An operator with a long stick has to know whether the elbow is fully home on the plug. This part tells him: visible when the elbow is short of its stop, hidden when it is home.

Zero is the front face of a black collar, 67 mm across. In front of it the rubber body is 61.5 mm across up to 5.4 mm, then 56 mm up to the shoulder at 7.4 mm, where the elbow stops. You may have a groove up to 1 mm deep moulded into the 61.5 mm part.

The elbow's tight cuff slides over everything at 67 mm. When it is pulled off under load, air must get in beneath it, because a partial vacuum there can start a flashover. The part must not come away with the cuff. It is fitted by hand, 20,000 times a year.

The ring fills the space between collar and shoulder: 67 mm across and 7.4 mm wide, in yellow TPE. The seated cuff covers it completely.

It holds by a bead in a groove of the rubber. The bead is 0.9 mm high and 59.1 mm across inside, so it stretches 4% over the 61.5 mm seat. Its rear side is a 1.5 mm ramp that eases it on; the front side is steep and resists the cuff's pull. The ring is moulded 0.6 mm smaller than its seat and so stays tight.

A 2 mm flange reaches in to 56 mm and bears on the step of the body, which fixes how far the ring goes on.

Twelve notches, 2 mm wide and 0.4 deep, run the whole width and let air under the cuff. The outside has 1 degree of draft from the back face, where the mould parts. TPE is soft enough for the bead to strip off the core.

The model, in build123d:

```python
"""Seating ring. A seated elbow hides it; its notches let air under the elbow's cuff."""

from math import radians, tan
from build123d import *

RING_AT = 122.8
SHOULDER_AT = 130.2
DRAFT = 2 * tan(radians(1))
EDGE = 0.3
ROOT_R = 0.6  # small corners of mouldings
STEP_D = 67
COLLAR_BORE = 61.5
RING_L, RING_R = SHOULDER_AT - RING_AT, 2
VENTS, VENT_W, VENT_DEPTH, VENT_START = 12, 2, 0.4, 12
RING_LIP_D, RING_LIP_T = 56, 2
RING_BARB_Z, RING_BARB_RAMP, RING_BARB_LAND, RING_BARB_H, RING_STRETCH = 2.2, 1.5, 0.6, 0.9, 0.6


def half_section(*corners):
    """A sketch to revolve about Z, through corners (diameter, z) or (diameter, z, fillet radius)."""
    with BuildSketch(Plane.XZ) as section:
        Polygon(*[(d / 2, z) for d, z, *_ in corners], align=None)
        for d, z, radius in (c for c in corners if len(c) == 3):
            fillet(section.vertices().sort_by_distance((d / 2, z))[0], radius)
    return section.sketch


def ring_seat(z, stretch=0):
    """Corners of the seating ring's barbed seat, from the ring's back at z; the ring is moulded smaller by its stretch."""
    d, barb, lip = COLLAR_BORE - stretch, z + RING_BARB_Z, z + RING_L - RING_LIP_T
    barb_d, catch = d - 2 * RING_BARB_H, barb + RING_BARB_LAND
    return [(d, z), (d, barb - RING_BARB_RAMP), (barb_d, barb), (barb_d, catch), (d, catch + EDGE),
            (d, lip, ROOT_R), (RING_LIP_D, lip), (RING_LIP_D - DRAFT * RING_LIP_T, z + RING_L)]


with BuildPart() as ring:
    revolve(half_section((STEP_D, 0), (STEP_D - DRAFT * RING_L, RING_L, RING_R), *reversed(ring_seat(0, RING_STRETCH))), Axis.Z)
    with BuildSketch():
        with PolarLocations(STEP_D / 2, VENTS, VENT_START):
            Rectangle(2 * VENT_DEPTH, VENT_W)
    extrude(amount=RING_L, taper=-1, mode=Mode.SUBTRACT)

result = ring.part
```
